Needed: 100,000 bolts a year that clamp the sliding rule of a combination square by pulling it down in its slot. Depths are from the head's top flat.

- Slot: 1.9 mm wide, 11 mm deep, centred on the bolt's bore.
- Bore: 9.2 mm to 3.2 deep, 7.5 mm to 15 deep, then 5.3 mm through to the nut's seat at 17. Both steps are 118° cones left by the drills, below these depths; the lower one narrows to 5.3 mm at 15.66.
- Rule: 1.8 mm thick, its lower edge at 11. A groove 0.9 mm deep in its back runs from 1.85 deep to 0.55 above the flat.
- Nut: M5 × 0.8, threaded from 21 to 27.5 deep. Finger torque makes a pull of 240 N.
- All the pull must reach the rule. The bolt must not turn with the nut, even with the rule out.
- A rule pushed in from either end must engage by itself.

The bolt must get round the rule without touching its front. A notch leaves a finger behind the rule, ending in a lip that reaches 0.7 mm into the groove. The finger's 12.8 mm² sees about 95 MPa at 240 N, tension and bending together, so hardened 23MnB4 has ample margin. This steel also cold heads and takes a rolled thread; the notch and lip are milled, and zinc plating follows.

The pull is off centre and would tip the bolt. A cheek in front of the rule, starting 4.85 mm down, lets the 7.4 mm body bear on both sides of the bore for 8.4 mm.

The lip runs on into wings 12 mm across, which lie along the slot's wall and stop rotation. The body tapers from 13.3 mm down and clears the bore's step by 0.5 mm, so the rule takes all the pull. With the rule out the bolt drops by that much. The wings' tips ramp up 0.8 mm underneath, so the groove's edge lifts them.

The model, in FreeCAD:

```python
"""Draw bolt."""

import math

import FreeCAD as App
import Part
from FreeCAD import Vector

BLADE_W = 20.7
BLADE_T = 1.8
GROOVE_W, GROOVE_DEEP = 2.4, 0.9  # along the middle of the back
SLOT_DEEP = 11.0
BOLT_BORE = 7.5
PLAY = 0.2  # the clearance between the bolt's lip and the groove's floor
BOLT_L, BOLT_TIP = 28.9, 1.5
THREAD_D, THREAD_PITCH, THREAD_TOP = 5.0, 0.8, -17.0  # ISO metric M5
BOLT_D, BODY_L, TAPER_L = BOLT_BORE - 0.1, 13.3, 2.6  # with the blade in, its taper stays 0.5 above the bore's step
LIP_T, NOTCH_W, NOTCH_L = GROOVE_DEEP - PLAY, 2.4, SLOT_DEEP + 1.4
CHEEK_GAP = 3.0  # below the lip, a cheek faces the finger and keeps the bolt upright in its bore
WING_SPAN, WING_ROOT_R = 12.0, 1.3
LEAD_L, LEAD_UNDER, LEAD_OVER, LEAD_FRONT = 2.0, 0.8, 0.5, 0.3  # the wings taper, so that the blade's groove picks up the lip by itself
LIP_H, LIP_Y, FINGER_Y = SLOT_DEEP - (BLADE_W - GROOVE_W) / 2, BLADE_T / 2 - LIP_T, NOTCH_W / 2
CHEEK_Z = -LIP_H - CHEEK_GAP
BLANK_D = THREAD_D - 0.65 * THREAD_PITCH  # the shank where no thread is rolled

# the tip is a spherical cap, BOLT_TIP high
tip_r = ((BLANK_D / 2) ** 2 + BOLT_TIP**2) / (2 * BOLT_TIP)
half = math.atan2(BOLT_TIP, BLANK_D / 2)
outline = Part.makePolygon([
    Vector(0, 0, -BOLT_L),
    Vector(0, 0, 0),
    Vector(BOLT_D / 2, 0, 0),
    Vector(BOLT_D / 2, 0, -BODY_L),
    Vector(BLANK_D / 2, 0, -BODY_L - TAPER_L),
    Vector(BLANK_D / 2, 0, THREAD_TOP),
    Vector(THREAD_D / 2, 0, THREAD_TOP),
    Vector(THREAD_D / 2, 0, BOLT_TIP - BOLT_L),
    Vector(BLANK_D / 2, 0, BOLT_TIP - BOLT_L),
])
cap = Part.Arc(
    Vector(BLANK_D / 2, 0, BOLT_TIP - BOLT_L),
    Vector(tip_r * math.sin(half), 0, -BOLT_L + tip_r * (1 - math.cos(half))),
    Vector(0, 0, -BOLT_L),
).toShape()
bolt = Part.Face(Part.Wire(outline.Edges + [cap])).revolve(Vector(0, 0, 0), Vector(0, 0, 1), 360)

tip, back = WING_SPAN / 2, BLADE_T / 2
# two wings lie against the slot's wall and keep the bolt from turning
outline = Part.makePolygon([
    Vector(-tip, back, 0),
    Vector(-tip, LIP_Y + LEAD_FRONT, 0),
    Vector(LEAD_L - tip, LIP_Y, 0),
    Vector(tip - LEAD_L, LIP_Y, 0),
    Vector(tip, LIP_Y + LEAD_FRONT, 0),
    Vector(tip, back, 0),
    Vector(-tip, back, 0),
])
wings = Part.Face(outline).extrude(Vector(0, 0, -LIP_H))
wings = wings.fuse(Part.makeCylinder(BOLT_D / 2, LIP_H, Vector(0, 0, -LIP_H))).removeSplitter()
roots = [e for e in wings.Edges
         if abs(e.CenterOfMass.x) < BOLT_D / 2 and abs(e.CenterOfMass.y - back) < 0.01]
wings = wings.makeFillet(WING_ROOT_R, roots)

# their ramps, over and under
outline = Part.makePolygon([
    Vector(tip - LEAD_L, 0, 0),
    Vector(tip, 0, -LEAD_OVER),
    Vector(tip, 0, LEAD_UNDER - LIP_H),
    Vector(tip - LEAD_L, 0, -LIP_H),
    Vector(WING_SPAN, 0, -LIP_H),
    Vector(WING_SPAN, 0, 0),
    Vector(tip - LEAD_L, 0, 0),
])
ramps = Part.Face(outline).revolve(Vector(0, 0, 0), Vector(0, 0, 1), 360)

# the notch for the blade leaves the finger, its lip and the cheek
outline = Part.makePolygon([
    Vector(-WING_SPAN, FINGER_Y, FINGER_Y - NOTCH_L),
    Vector(-WING_SPAN, FINGER_Y, -LIP_H),
    Vector(-WING_SPAN, LIP_Y, -LIP_H),
    Vector(-WING_SPAN, LIP_Y, 0),
    Vector(-WING_SPAN, -BOLT_D, 0),
    Vector(-WING_SPAN, -BOLT_D, CHEEK_Z),
    Vector(-WING_SPAN, -FINGER_Y, CHEEK_Z),
    Vector(-WING_SPAN, -FINGER_Y, FINGER_Y - NOTCH_L),
])
end = Part.Arc(
    Vector(-WING_SPAN, -FINGER_Y, FINGER_Y - NOTCH_L),
    Vector(-WING_SPAN, 0, -NOTCH_L),
    Vector(-WING_SPAN, FINGER_Y, FINGER_Y - NOTCH_L),
).toShape()
notch = Part.Face(Part.Wire(outline.Edges + [end])).extrude(Vector(2 * WING_SPAN, 0, 0))

result = bolt.fuse(wings).cut(ramps).cut(notch).removeSplitter()
Part.show(result)
```
